- Shields the front of a robot's hip bracket, and the eight screws of the joint behind it, when the robot falls or bumps into things.
- Datum: the hip's fore-and-aft roll axis, on the bracket's front face.
- Bracket: aluminium, flat, 98 mm wide. It ends in a half circle of 49 mm radius about the axis on the outer side, and reaches 80 mm inboard, where its front edge is rounded to a 10 mm radius.
- Joint screws: M5 on an 82 mm circle, heads sunk below the face.
- The bracket has two M3 threads, 7 mm deep, 56 mm inboard and 30 mm to each side.
- It must come off quickly to reach the joint screws.
- Indoor use. Four a year.

Four covers a year pay for no mould, and the cover has to give a little when struck. Nylon powder printing suits both and allows the rounded shape for nothing.

The outline follows the bracket: a 47 mm radius about the roll axis, 2 mm inside the metal edge, narrowing inboard to two 14 mm corners. That covers all eight joint screws. The inboard edge, 75 mm from the axis, overhangs the bracket's rounding by 5 mm and stands up to 1.3 mm off the metal there; the screws clamp on the flat.

It stands 9 mm proud, and its sides draw in by 9 mm toward the front, so a blow slides off instead of catching an edge. The middle is hollowed 6 mm deep from behind, which leaves a 3 mm skin and saves powder and weight.

Two M3 screws hold it. Their heads sink 6 mm and bear on 3 mm of nylon. An 8 mm screw then has 5 mm of thread in the bracket, and undoing two screws opens the joint.

CAD program (CadQuery, mm):

```python
"""Hip front cover. x points forward and z outboard; the bracket's front face is at x = 57, and the roll axis at y = 0, z = 80."""

import math
import cadquery as cq

YOKE_REACH = 80
ROLL_FACE = 45
CLEAR = {3: 3.4, 4: 4.5, 5: 5.5, 6: 6.6, 8: 9}
COUNTERBORE = {3: 6.5, 4: 8.25, 5: 9.5, 6: 11, 8: 14}


def polar(radius, angle, centre=(0, 0)):
    return (centre[0] + radius * math.cos(math.radians(angle)), centre[1] + radius * math.sin(math.radians(angle)))


def both(x, y):
    return [(x, y), (-x, y)]


YOKE_T = 12
FRONT_COVER_SCREWS = both(30, 24)


def outline(workplane, circles, grow=0):
    """Arcs round the circles, joined by their common tangents."""
    circles = [((x, y), r + grow) for x, y, r in circles]
    pairs = list(zip(circles, circles[1:] + circles[:1]))
    normals = [
        math.degrees(math.atan2(b[1] - a[1], b[0] - a[0]) - math.acos((ra - rb) / math.dist(a, b)))
        for (a, ra), (b, rb) in pairs
    ]
    path = workplane.moveTo(*polar(circles[0][1], normals[-1], circles[0][0]))
    for k, ((a, ra), (b, rb)) in enumerate(pairs):
        sweep_angle = (normals[k] - normals[k - 1]) % 360
        path = path.threePointArc(polar(ra, normals[k - 1] + sweep_angle / 2, a), polar(ra, normals[k], a))
        path = path.lineTo(*polar(rb, normals[k], b))
    return path.close()


front = ROLL_FACE + YOKE_T
sections = [
    outline(
        cq.Workplane("YZ", origin=(front + h, 0, 0)),
        [(30, 19, 14), (0, YOKE_REACH, 47), (-30, 19, 14)],
        -inset,
    ).val()
    for h, inset in ((0, 0), (5, 2), (9, 9))
]
cover = cq.Workplane(obj=cq.Solid.makeLoft(sections))

pocket = (
    cq.Workplane("YZ", origin=(front, 0, 0))
    .center(0, (42 + YOKE_REACH + 6) / 2)
    .slot2D(YOKE_REACH + 6 - 42 + 54, 54, 90)
    .extrude(6)
)
cover = cover.cut(pocket)

cover = (
    cover.copyWorkplane(cq.Workplane("YZ", origin=(front + 9, 0, 0)))
    .pushPoints(FRONT_COVER_SCREWS)
    .cboreHole(CLEAR[3], COUNTERBORE[3], 6, 9)
)

result = cover
```
